- Purpose: yellow colour code and finger grip round a welded, single-use filter capsule. It also helps the weld hold the capsule shut.
- Datum: the capsule's lower flat face, on the axis; sizes are diameters.
- Lower half, medical PP: side 26.4 mm up to 0.4; 0.3 mm chamfer out to a flat at 0.7; outer side 31.4 mm from 1.0, with 0.3 mm corners; top at 3.5.
- Upper half, medical PP: side 29.6 mm from 3.5 to 4.55; collar top in to 28.0 mm; inner side sloping to 27.7 mm at 3.95; then flat.
- Both end faces are flat from 25.6 mm outward and stay bare inside 26.4 mm.
- Loads: up to 300 N parting the halves, shared with the weld; 0.15 N·m from gloved fingers.
- Room: 38 mm diameter.
- Wiped with 70% ethanol; never touches the sample.
- Quantity: 2,000,000 a year.

A snapped-on ring could spin under the fingers and would hold the halves only loosely. I injection mould this one round the finished capsule, in yellow PP, so that it fuses to the PP halves and passes the twist on. The tool's steel seals on the bare flats of both end faces.

The section is a C, 34 mm outside and 5.4 mm high. Its lower lip is 0.9 mm thick under the flange. The upper is 1.25 mm, thinning to 0.65 mm over the collar, which keys into it. If the ring took all 300 N, the upper lip would be the weaker: 3.2 N/mm, acting 0.8 mm inside the collar's outer side, gives 6 × 3.2 × 0.8/0.65² = 36 MPa in bending. PP yields near 30, so the ring can only share the load with the weld.

The wall outside the flange is 1.3 mm. Chamfers above and below keep the section from growing thick at the corners, and the edges are rounded 0.3 mm, except the one on the parting line, which stays crisp. Two small radial ridges lie on the top face.

CAD program (CadQuery, mm):

```python
"""Ring. C-section band, fused over both flanges.

Origin: on the axis, level with its underside, which is 0.2 mm below the brief's datum.
"""

from math import dist, radians, tan
import cadquery as cq

DRAFT = tan(radians(0.75))
LEAN = tan(radians(15))  # of the collar's inner side
MEMBRANE_T = 0.15
WALL = 2
CONE_D = 25.6
CHAMBER_EDGE_H = 0.1
FLANGE_D, INLET_FLANGE_T, FLANGE_CHAMFER = 31.4, 1.4, 0.3
OUTLET_FLANGE_T = 1.7
RIM_BORE, RIM_H = 29.2, 1.4
WELD_D = RIM_BORE + 0.4
COLLAR_W, COLLAR_H = 0.8, 0.6  # on the upper half; keys the ring
RING_D, RING_H, RING_OPENING = 34, 5.4, 26.8
RING_CHAMFER, LOWER_CHAMFER_H, RING_ROUND = 1.3, 1, 0.3
RING_PROUD = 0.2  # of the capsule's lower flat face
SHUT_OFF = 0.4  # flat left bare round each disc, where the ring's mould seals
RIDGE_W, RIDGE_H = 0.7, 0.15
SEAT_Z = 11.4
DISC_Z = SEAT_Z - CHAMBER_EDGE_H - WALL
RING_Z = DISC_Z - RING_PROUD
FLANGE_Z = SEAT_Z - INLET_FLANGE_T
OUTLET_Z = SEAT_Z + MEMBRANE_T
RIM_Z = SEAT_Z + RIM_H
COLLAR_Z = OUTLET_Z + OUTLET_FLANGE_T + COLLAR_H
LIP_R = CONE_D / 2 + SHUT_OFF
STEP_R = LIP_R + (FLANGE_Z - DISC_Z) * DRAFT
RIM_R = FLANGE_D / 2 - (RIM_Z - FLANGE_Z) * DRAFT
INLET_EDGE = [(LIP_R, DISC_Z), (STEP_R, FLANGE_Z - FLANGE_CHAMFER), (STEP_R + FLANGE_CHAMFER, FLANGE_Z),
              (FLANGE_D / 2 - FLANGE_CHAMFER, FLANGE_Z), (FLANGE_D / 2, FLANGE_Z + FLANGE_CHAMFER),
              (RIM_R, RIM_Z - FLANGE_CHAMFER), (RIM_R - FLANGE_CHAMFER, RIM_Z)]
OUTLET_EDGE = [(WELD_D / 2, RIM_Z), (WELD_D / 2 - (COLLAR_Z - RIM_Z) * DRAFT, COLLAR_Z),
               (WELD_D / 2 - COLLAR_W, COLLAR_Z), (WELD_D / 2 - COLLAR_W - COLLAR_H * LEAN, COLLAR_Z - COLLAR_H)]


def above(origin_z, points):
    """The points of a section, with their heights taken from origin_z."""
    return [(r, z - origin_z) for r, z in points]


face_r = RING_D / 2 - RING_CHAMFER
band_h = RING_H - RING_CHAMFER - LOWER_CHAMFER_H
parting = (RING_D / 2, LOWER_CHAMFER_H)
outside = [(RING_OPENING / 2, 0), (face_r, 0), parting, (RING_D / 2 - band_h * DRAFT, RING_H - RING_CHAMFER),
           (face_r, RING_H), (RING_OPENING / 2, RING_H)]
inside = above(RING_Z, [*INLET_EDGE, *OUTLET_EDGE, (LIP_R, OUTLET_Z + OUTLET_FLANGE_T)])

# The band's lower edge is the parting line, and stays crisp
rounded = [p for p in outside if p != parting]
section = (
    cq.Sketch()
    .polygon([*inside, *reversed(outside), inside[0]])
    .vertices()
    .filter(lambda v: any(dist((v.X, v.Y), p) < 1e-4 for p in rounded))
    .fillet(RING_ROUND)
)
ring = cq.Workplane("XZ").placeSketch(section).revolve(360, (0, 0, 0), (0, 1, 0))

# Two opposed ridges across the top face
ridge_r = (RING_OPENING / 2 + RING_ROUND / 2 + face_r) / 2
ridges = (
    cq.Workplane("XY", origin=(0, 0, RING_H))
    .pushPoints([(ridge_r, 0), (-ridge_r, 0)])
    .slot2D(face_r - RING_OPENING / 2 - 2 * RING_ROUND, RIDGE_W)
    .extrude(RIDGE_H, taper=45)
)

result = ring.union(ridges)
```
